This wall joins a robot's hull to two rotating rings behind it and keeps both dry (IP67); positions are (x, z) in mm from the body axis. Behind, a 66 mm ring runs 0.55 mm away on a 52 mm bush, 2.4 deep, and a 56 x 2.5 O-ring squeezed by a fifth, two shafts end in 5.5 mm bushes, 3.25 deep, at (±11.6, 0) with 350 N each, M4 ties with 5.5 x 2 spigots stand on radius 37 at 90, 202 and 338 degrees, and a 14 mm cable tube passes at (0, 11.1). In front, the hull, with a keel 37 wide down to −61.5, seals on a gasket and takes M4 screws on radius 37 at 56 and 124 degrees, M3 at (0, −65) and 3 mm dowels at (−28.5, 3) and (28.5, −3); electronics need M2.5 threads at (±18, 12), (±18, −28) and (±9, −36.8). Yearly need: five.

Two sealed faces back to back decide this part. It is one milled plate of 6061-T6, 9.45 mm thick, with the ring's seat cut from the rear and the dowel holes and electronics' threads from the front.

No hole from one face may break into the other's seal. The shaft bushes sit in blind holes that leave 1.2 mm of wall. The 3 mm dowel holes lie right in front of the O-ring's groove, so they are reamed 5 mm deep, and the drill's point ends 1.6 mm short of it. Only the cable tube's 14 mm hole goes through inside the seals, from one dry room to the other.

The outline follows the hull, with its keel, so that the gasket has a flat face all round. All hull and tie screws stand in lugs outside the gasket and the O-ring. The hull's two M4 threads run through the full thickness.

The part in CadQuery (millimetres):

```python
"""Middle bulkhead."""

import math
import cadquery as cq

PITCH = {2.5: 0.45, 3: 0.5, 4: 0.7, 5: 0.8, 8: 1, 10: 0.75, 12: 1, 14: 1, 16: 1, 22: 1}
CLEAR = {2.5: 2.9, 3: 3.4, 4: 4.5, 5: 5.5}
LEAD_IN = 0.3
DOWEL_D = 3
RING_D = 66
LUG_BLEND = 3
MODULE = 0.8
RING_TEETH = 48
PINION_TEETH = 19
PINION_X = MODULE * (RING_TEETH - PINION_TEETH) / 2
FLANGE_T = 0.5
FLOAT = 0.05
SEAT = FLANGE_T + FLOAT
RING_BUSH_D = 52
O_RING, GROOVE = (56, 2.5), (3.3, 1.45)  # bore and cord; width and depth, for 20 per cent of squeeze, 11 with a thin cord, a deep gland and the ring tipped; the groove's inner wall holds the ring
RECESS = 2.6  # depth of the seat for the ring's bush
TIE_R = 37
TIE_LUG_R = 4.5
SPIGOT_D, SPIGOT_L, SPIGOT_LEAD = 5.5, 2, 0.2  # on both ends of a tie sleeve
REAR_TIES, HULL_TIES = (90, 202, 338), (56, 124)  # through the rear stack; from the hull to it
BUSHES = {"tip": (4, 5.5, 4, 9.5, 0.75)}  # bore, outside, length, flange, its thickness
FRONT_Y = -10
SHOULDER = (26, -34.5)
KEEL = (18.5, -42)
KEEL_BOTTOM = -61.5
KEEL_SCREW = (0, -65)
KEEL_LUG_R = 3.75
MIDDLE_DOWELS = ((-28.5, 3), (28.5, -3))
HARNESS_D = 14
HARNESS_Z = 11.1
CONTROL_Z = -8
CONTROL_HOLES = (18, 20)
CONVERTER_Z = -48.5
CONVERTER_HOLES = (9, 11.7)
FRONT = (0, -1, 0)
REAR = (0, 1, 0)
SIDES = (-1, 1)


def polar(radius, angle):
    return radius * math.cos(math.radians(angle)), radius * math.sin(math.radians(angle))


def four(x, y, centre=(0, 0)):
    return [(centre[0] + i * x, centre[1] + j * y) for j in SIDES for i in SIDES]


def both(x, z):
    """A point and its mirror image."""
    return [(side * x, z) for side in SIDES]


def rounded(body, corners, radius):
    """Rounds the edges along Y that stand at the corners (x, z)."""
    return (
        body.edges("|Y")
        .filter(lambda e: any(math.dist((e.Center().x, e.Center().z), c) < 0.01 for c in corners))
        .fillet(radius)
    )


def holes(body, places, way, *steps, lead=0, point=False):
    """Holes that go in along a way: steps of (diameter, depth), with a lead-in and a drill's point if asked."""
    profile, top = [(0, 0), (steps[0][0] + 2 * lead, 0)], lead
    for d, depth in steps:
        profile += [(d, top), (d, depth)]
        top = depth
    profile.append((0, top + point * 0.3 * steps[-1][0]))
    tool = (
        cq.Workplane("XY")
        .polyline([(d / 2, way[1] * depth) for d, depth in dict.fromkeys(profile)])
        .close()
        .revolve(360, (0, 0, 0), (0, 1, 0))
    )
    for place in places:
        body = body.cut(tool.translate(place))
    return body


def tapped(body, places, way, m, grip):
    """Blind tapped holes for screws that go in by grip."""
    return holes(body, places, way, (m, grip + 1.6 * PITCH[m]), (m - PITCH[m], grip + 3.3 * PITCH[m]), point=True)


def reamed(body, places, way, d, depth):
    return holes(body, places, way, (d, depth), (round(d, 1) - 0.2, depth + 0.6), lead=LEAD_IN, point=True)


def at_y(y, points):
    return [(x, y, z) for x, z in points]


PINIONS = [(side * PINION_X, 0) for side in SIDES]
CONTROL_PLACES = four(*CONTROL_HOLES, (0, CONTROL_Z))
CONVERTER_PLACES = [(side * CONVERTER_HOLES[0], CONVERTER_Z + CONVERTER_HOLES[1]) for side in SIDES]


def ties(angles):
    return [polar(TIE_R, angle) for angle in angles]


front = cq.Workplane("XZ", origin=(0, FRONT_Y, 0))
rear = cq.Workplane("XZ", origin=(0, -SEAT, 0))
thickness = -SEAT - FRONT_Y

# The keel
half = [(SHOULDER[0], 0), SHOULDER, KEEL, (KEEL[0], KEEL_BOTTOM)]
keel = rear.polyline(half + [(-x, z) for x, z in half[::-1]]).close().extrude(thickness)
keel = rounded(keel, both(*SHOULDER), 3)
keel = rounded(keel, both(*KEEL), 6.5)
keel = rounded(keel, both(KEEL[0], KEEL_BOTTOM), 5)

# The round body with lugs for tie screws, and what hangs below it
bulkhead = rear.circle(RING_D / 2).extrude(thickness).union(keel)
for angle in REAR_TIES + HULL_TIES:
    lug = (
        rear.center(*polar(TIE_R / 2, angle))
        .slot2D(TIE_R + 2 * TIE_LUG_R, 2 * TIE_LUG_R, angle)
        .extrude(thickness)
    )
    bulkhead = bulkhead.union(lug)
keel_lug = (
    rear.center(0, (KEEL[1] + KEEL_SCREW[1]) / 2)
    .slot2D(KEEL[1] - KEEL_SCREW[1] + 2 * KEEL_LUG_R, 2 * KEEL_LUG_R, 90)
    .extrude(thickness)
)
bulkhead = bulkhead.union(keel_lug)

# Inside corners, where the lugs and the keel meet the ring and the keel's lug meets the keel
lug_angle = math.degrees(math.asin(TIE_LUG_R / (RING_D / 2)))
hollows = [polar(RING_D / 2, angle + side * lug_angle) for angle in REAR_TIES + HULL_TIES for side in SIDES]
hollows += both(SHOULDER[0], -math.sqrt((RING_D / 2) ** 2 - SHOULDER[0] ** 2))
hollows += both(KEEL_LUG_R, KEEL_BOTTOM)
bulkhead = rounded(bulkhead, hollows, LUG_BLEND)

# The face beside a ring: the seat of its bush, the groove for its O-ring, and the seats of the tie sleeves' spigots
bulkhead = holes(bulkhead, [(0, -SEAT, 0)], FRONT, (RING_BUSH_D, RECESS), lead=LEAD_IN)
bulkhead = bulkhead.cut(rear.circle(O_RING[0] / 2 + GROOVE[0]).circle(O_RING[0] / 2).extrude(GROOVE[1]))
bulkhead = holes(bulkhead, at_y(-SEAT, ties(REAR_TIES)), FRONT,
                 (SPIGOT_D, SPIGOT_L + 0.5), (SPIGOT_D - 0.2, SPIGOT_L + 1.1), lead=SPIGOT_LEAD)
bulkhead = reamed(bulkhead, at_y(-SEAT - RECESS, PINIONS), FRONT, BUSHES["tip"][1], 3.5)

# Through holes
bulkhead = (
    bulkhead.copyWorkplane(front)
    .pushPoints(ties(REAR_TIES)).hole(CLEAR[4])
    .pushPoints([(0, HARNESS_Z)]).hole(HARNESS_D)
    .pushPoints(ties(HULL_TIES)).hole(4)
    .pushPoints([KEEL_SCREW]).hole(CLEAR[3])
)

# Blind holes in the front
bulkhead = tapped(bulkhead, at_y(FRONT_Y, CONTROL_PLACES + CONVERTER_PLACES), REAR, 2.5, 3.9)
bulkhead = reamed(bulkhead, at_y(FRONT_Y, MIDDLE_DOWELS), REAR, DOWEL_D, 5)

result = bulkhead
```
